Design the piece that carries a circuit breaker's toggle up and down. It mounts on a steel bail that swings about the toggle's own axis. Sizes run from the toggle's centre line, seen from the front.
- Toggle: 18 mm wide, 8 mm thick, its end 73 mm from the axis.
- Bail: flat face 64 mm from the axis, starting 16.5 mm to the right and flat up to 54 mm. It has M5 threads at 24 mm right and 3 up, 35.5 right and 8 down, and 35.5 right and 15 up.
- Breakers and linkages vary, so the piece must adjust by at least 1.2 degrees each way at assembly, with the breaker in place.
- Lost motion at the toggle: at most 0.5 mm in all.
- Load: 160 N downward at reset. A handle forced down against welded contacts can give about 1 kN.
- It goes on from the front, over the toggle.
- Ventilated indoor cabinet, 3,000 units a year, one in each.

Because bail and toggle share an axis, the toggle does not slide or tilt in the fork. The opening can therefore be close: 8.4 mm for an 8 mm toggle, 0.2 mm on each side. Its right end lies 2 mm beyond the toggle, so the 2 mm corner radii stay clear of it.

Everything lies in one plane, so a flat plate is enough: 3.04 mm mild steel, laser-cut and zinc plated.

Three upright slots take the M5 screws and let the fork move 1.5 mm each way. At about 65.5 mm from the axis that is 1.3 degrees. The screws form a triangle, which resists the twist from a toggle standing to one side.

The upper prong pushes the toggle down. It is 17.8 mm high, and a forced handle loads it 11 mm from its root: 1,000 N x 11 mm / 160 mm³ = 69 MPa, well below mild steel's 235. The screws may slip under that force, and the fork would then have to be set again.

CAD program (OpenSCAD, mm):

```openscad
// Fork.

$fn = 96;

GA11 = 3.04;
M5 = 5;
TOGGLE_W = 18;
TOGGLE_T = 8;
FORK_SCREWS = [[24, 3], [35.5, -8], [35.5, 15]];
FORK_ADJUST = 1.5;  // each way on its slots; the fork is set so that a tripped breaker resets

gap = TOGGLE_T / 2 + 0.2;
side = TOGGLE_W / 2 + 1;
end = FORK_SCREWS[1][0] + 7.5;
left = -14;
bottom = -15;
top = 22;
lip = -1;     // top of the lip at the mouth
r_tip = 3;    // corners of the upper arm's tip
r = 2;        // the other rounded corners
eps = 0.01;

module outline() {
    hull() {
        translate([left + r, bottom + r]) circle(r);
        translate([end - r, bottom + r]) circle(r);
        translate([end - r, top - r]) circle(r);
        translate([left + r_tip, top - r_tip]) circle(r_tip);
    }
}

// room for the toggle, open to the left above the lip
module opening() {
    hull() {
        translate([-side, -gap]) square([1, 2 * gap]);
        for (y = [-1, 1])
            translate([side + 1 - r, y * (gap - r)]) circle(r);
    }
    translate([left - eps, lip])
        square([-side - left + 2 * eps, gap - lip]);

    // rounded lower corner of the upper arm
    difference() {
        translate([left - eps, gap - eps]) square(r_tip + eps);
        translate([left + r_tip, gap + r_tip]) circle(r_tip);
    }
}

module slot() {
    hull()
        for (y = [-FORK_ADJUST, FORK_ADJUST])
            translate([0, y]) circle(d = M5 + 0.2);
}

module fork() {
    linear_extrude(GA11)
        difference() {
            outline();
            opening();
            for (p = FORK_SCREWS)
                translate(p) slot();
        }
}

fork();
```
